Needed: a pull for a 4.5 kg battery that slides sideways out of a robot's flank. Once out, the pack is carried in both hands.

Datum: the lower of two mounting seats in the battery's cover; "out" is away from the robot.
- The upper seat's screw is 106 mm higher, and its seat lies 14.5 mm further out. Both seats are 16.6 mm wide; the lower one ends 7.3 mm below its screw, the upper one 7.3 mm above its own.
- Each seat takes one 2.9 × 6.5 mm tapping screw, driven inward.
- Between the seats is a well, 24 mm wide and 80 mm high, with its floor 4 mm further in than the lower seat.
- The flank's surface leans out, from about 1 mm beyond the datum at the bottom to 21 mm at the top. Stay within 4 mm of it.
- A tape or hook passed underneath pulls with 40 N.
- 200 a year.

The seats lie at different depths and the flank between them is curved, so the handle is a slim strap bent to that line. Two hundred a year suits sintered PA12, which forms the curve and the screw recesses without a tool.

The strap is 120 mm high, 16 mm wide to fit the seats, and about 3.5 mm thick, thinning to 2.4 mm just below the upper foot. It follows the flank to within about 2 mm, except near that thin place, where it stands further out. Behind it the space grows from 4 mm near the lower foot to 18 mm near the upper one. Beside it the well leaves only 4 mm on each side, enough for a tape or hook but not for fingers.

A 40 N pull in the middle of the 106 mm span gives 40 × 106 / 4 = 1.06 N m, or about 32 MPa in the strap. PA12 bears that, but with little to spare, so the handle is for sliding the pack and not for carrying it. The upper foot sets the line of the outer face: 14 mm below that screw, half the pull bends the strap with 20 × 14 = 280 N mm. An outer face that ran straight past there would leave only 0.73 mm, and about 196 MPa, four times what PA12 bears. So it has a corner there, 1.75 mm further out, which leaves 2.4 mm and about 18 MPa. The strap stands about 3.5 mm out from the flank at that corner, still within the 4 mm allowed. Each screw head sits in a recess and clamps 1.5 mm of nylon; the lower head stands up to 0.6 mm out of its recess, the upper one lies wholly inside.

CAD program (FreeCAD, mm):

```python
"""Battery handle."""

import math
import FreeCAD as App
import Part
from FreeCAD import Vector

X = Vector(1, 0, 0)
CLEAR = {2: 2.4, 2.5: 2.9, 2.9: 3.4, 3: 3.4, 4: 4.5, 5: 5.5, 6: 6.6}
COUNTERBORE = {2: 4.2, 2.5: 5, 2.9: 6.2, 3: 6.2, 4: 7.6, 5: 9.2, 6: 11}
TAPPING = 2.9  # thread-forming screws for plastics


def outline(y, *corners):
    """A face from corners (x, z) or (x, z, radius)."""
    points, arcs, ends = [Vector(c[0], y, c[1]) for c in corners], [], []
    for k, corner in enumerate(corners):
        p, radius = points[k], corner[2] if len(corner) > 2 else 0
        if not radius:
            arcs.append(None)
            ends.append((p, p))
            continue
        a = (points[k - 1] - p).normalize()
        b = (points[(k + 1) % len(points)] - p).normalize()
        half = a.getAngle(b) / 2
        run = radius / math.tan(half)
        start, end = p + a * run, p + b * run
        middle = p + (a + b).normalize() * (radius / math.sin(half) - radius)
        arcs.append(Part.Arc(start, middle, end).toShape())
        ends.append((start, end))
    edges = []
    for k, arc in enumerate(arcs):
        if arc:
            edges.append(arc)
        edges.append(Part.LineSegment(ends[k][1], ends[(k + 1) % len(ends)][0]).toShape())
    return Part.Face(Part.Wire(edges))


HANDLE_Z = (112, 232)
HANDLE_FEET = [(88.5, HANDLE_Z[0] + 7), (103, HANDLE_Z[1] - 7)]


def make_battery_handle():
    """A strap that lies in the flank. x points out and z up; the lower seat is at x = 88.5, its screw at z = 119."""
    (low, high), ((a, _), (b, _)) = HANDLE_Z, HANDLE_FEET
    # the outer face has a corner level with the upper foot's lower end, which keeps the strap 2.4 thick there
    profile = outline(
        8,
        (a, low),
        (a + 3.2, low, 1.5),
        (a + 3.6, 140, 150),
        (99, 190, 150),
        (b + 2.5, high - 21),
        (b + 5.5, high, 1.5),
        (b, high),
        (b, high - 21),
        (95.5, 191, 100),
        (a, 141, 60),
    )
    handle = profile.extrude(Vector(0, -16, 0))
    for x, z in HANDLE_FEET:
        handle = handle.cut(Part.makeCylinder(COUNTERBORE[TAPPING] / 2, 25, Vector(x + 1.5, 0, z), X))
        handle = handle.cut(Part.makeCylinder(CLEAR[TAPPING] / 2, 25, Vector(x - 1.5, 0, z), X))
    return handle


result = make_battery_handle()
Part.show(result)
```
